Sleeves must not shift the timer's settings, yet they must be readable at a glance; that is this piece's job. Origin: middle of the front plate, x right, y up, z outwards, in mm.

It hinges in two 1.6 holes at y 20.7, z 4.7, in ears whose inner faces are at x -7.55 and 7.15 and which begin at y 17.7. It should swing past upright and stay there. Keep within x ±8.75, y ±23 and z 8. Dials stand up to 3.7 proud.

The plate is 1.6 thick. It has an opening at x 3.5 to 7, y -18.2 to -15.5, whose upper edge can hold a catch. A sealing eye stands at (-5.6, -19): 1.2 thick in x, 3.6 long, 5 high, with a 1.6 hole across at z 3.2. The wire must lock you shut.

Opened by finger, a few times a year. -20 to +60 °C; 200,000 a year.

Clear polycarbonate lets the scales be read and bends without cracking, which the catch needs. The cover is injection moulded in a polished mould, 6 mm high with 1.1 mm walls, and clears the tallest dial by 1.2 mm.

It is 17.5 mm wide up to y 17.5, then narrows to 14.3 mm to pass between the ears. Pins of 1.4 mm reach out into the holes. The hinge end is relieved underneath and bevelled, so the cover can swing right back.

The catch is an arm 3 mm wide and about 1.1 mm thick. Its barb hooks 0.7 mm under the plate, 6.8 mm from the root, for a strain of 1.5 × 1.1 × 0.7 / 6.8² = 2.5%. It leads in at 28° and holds at 67°, so a finger can still open it. The opening force needs a test.

At the lower left a well surrounds the sealing eye, and a hole in the side wall lines up with the eye's.

CAD program (build123d, mm):

```python
"""Cover."""

from build123d import *

WIDTH = 17.5
HEIGHT = 81
NOSE = 60
NOSE_H = 45
WALL, DRAFT, PLAY, EDGE_R, ROOT_R = 1.2, 0.5, 0.1, 0.4, 0.3
LID_RIM = 1.6
SIDE, MID = WIDTH / 2, HEIGHT / 2
SEAM, FLOOR = LID_RIM - SIDE, SIDE - WALL
NOSE_HI = MID + NOSE_H / 2
PIVOT_Y, EAR_R, PIVOT_D = 64.7, 1.8, 1.6
PIVOT_Z = NOSE_HI - EAR_R
PLATE_T = 1.6
COVER_H = 6
COVER_T = 1.1
COVER_STEP = 17.5
SEAL_X = -5.6
SEAL_Y = -19
SEAL_Z = 3.2
SEAL_D = 1.6
WELL = (SEAL_X + 1.9, SEAL_Y + 2.8)
CATCH_X, CATCH_Y, CATCH_W, CATCH_T, CATCH_BARB, CATCH_RISE, CATCH_LEAD = 5.3, -15.5, 3, 1, 0.7, 0.3, 1.5
CATCH_Z = -PLATE_T - CATCH_RISE
CUT = Mode.SUBTRACT


def rect(u0, u1, v0, v1):
    return [(u0, v0), (u1, v0), (u1, v1), (u0, v1)]


def outline(points, inset=0, radius=0):
    with BuildSketch() as sketch:
        Polygon(*points, align=None)
        if inset:
            offset(amount=-inset, kind=Kind.INTERSECTION)
        if radius:
            fillet(sketch.vertices(), radius)
    return sketch.sketch


def prism(plane, shape, start, end, taper=0, radius=0):
    """A sketch or a list of corners, extruded between two levels of a plane; taper narrows it toward the end, radius rounds that end."""
    with BuildPart() as part:
        with BuildSketch(plane.offset(start)):
            add(outline(shape) if isinstance(shape, list) else shape)
        extrude(amount=end - start, dir=plane.z_dir)
        if taper:
            walls = part.faces().filter_by(plane, reverse=True)
            draft(walls, plane.offset(start), taper if end > start else -taper)
        if radius:
            fillet(part.faces().filter_by(plane).sort_by(Axis(plane.origin, plane.z_dir * (end - start)))[-1].edges(), radius)
    return part.part


def cover_outline():
    left, right, end = 0.2 - FLOOR, -SEAM - 0.2, NOSE_H / 2
    return [(SIDE, -end), (SIDE, COVER_STEP), (right, COVER_STEP), (right, end), (left, end), (left, COVER_STEP), (-SIDE, COVER_STEP), (-SIDE, -end)]


def cover_hollow():
    x, y = WELL
    return prism(Plane.XY, outline([*cover_outline()[:-1], (-SIDE, y), (x, y), (x, -NOSE_H / 2)], COVER_T), 0, COVER_H - COVER_T, DRAFT, ROOT_R)


def cover_relief():
    """Lets the hinge end swing clear of the plate."""
    return prism(Plane.XY, rect(-SIDE, SIDE, COVER_STEP - 2, NOSE_H / 2), 0, 0.6)


def cover_well():
    """The room round the sealing eye."""
    return prism(Plane.XY, rect(COVER_T + PLAY - SIDE, WELL[0], -NOSE_H, WELL[1]), COVER_H, COVER_T, DRAFT)


def cover_window():
    return prism(Plane.XY, rect(CATCH_X - CATCH_W / 2, CATCH_X + CATCH_W / 2, CATCH_Y, CATCH_Y + 1), CATCH_Z, COVER_H, -2.5)


with BuildPart() as cover:
    add(prism(Plane.XY, outline(cover_outline(), radius=0.6), 0, COVER_H, DRAFT, EDGE_R))
    add([cover_hollow(), cover_relief(), cover_well()], mode=CUT)
    add(prism(Plane.XY, rect(SEAL_X - 1, SEAL_X + 1, SEAL_Y - 2.4, SEAL_Y + 2.3), 0, COVER_T), mode=CUT)
    with BuildSketch(Plane.YZ.offset(-SIDE)), Locations((SEAL_Y, SEAL_Z)):
        Circle(SEAL_D / 2)
    extrude(amount=2, mode=CUT)
    # Pivots, and bevels that clear the ears when the cover is thrown back
    for tip, root in ((-SIDE, 0.3 - FLOOR), (SIDE, -SEAM - 0.3)):
        add(prism(Plane.YZ, [(COVER_STEP - 1.2, COVER_H), (COVER_STEP + 0.8, COVER_H), (COVER_STEP + 0.8, COVER_H - 1)], root, tip), mode=CUT)
        with BuildSketch(Plane.YZ.offset(root)), Locations((PIVOT_Z - MID, PIVOT_Y - NOSE)):
            Circle(PIVOT_D / 2 - PLAY)
        extrude(amount=tip - root)
    # Catch: its barb leads in at 28 degrees and holds at 67, so a finger opens and shuts it
    tip = CATCH_Z - CATCH_LEAD
    add(prism(Plane.YZ, [(CATCH_Y + PLAY, COVER_H - COVER_T), (CATCH_Y - CATCH_T - 0.4, COVER_H - COVER_T), (CATCH_Y - CATCH_T, tip),
                         (CATCH_Y - PLAY, tip), (CATCH_Y, CATCH_Z)], CATCH_X - CATCH_W / 2, CATCH_X + CATCH_W / 2))
    add(cover_window(), mode=CUT)
    add(prism(Plane.YZ, [(CATCH_Y - PLAY, tip), (CATCH_Y + CATCH_BARB, CATCH_Z), (CATCH_Y, -PLATE_T), (CATCH_Y - PLAY, -PLATE_T)],
              CATCH_X - CATCH_W / 2, CATCH_X + CATCH_W / 2))

result = cover.part
```
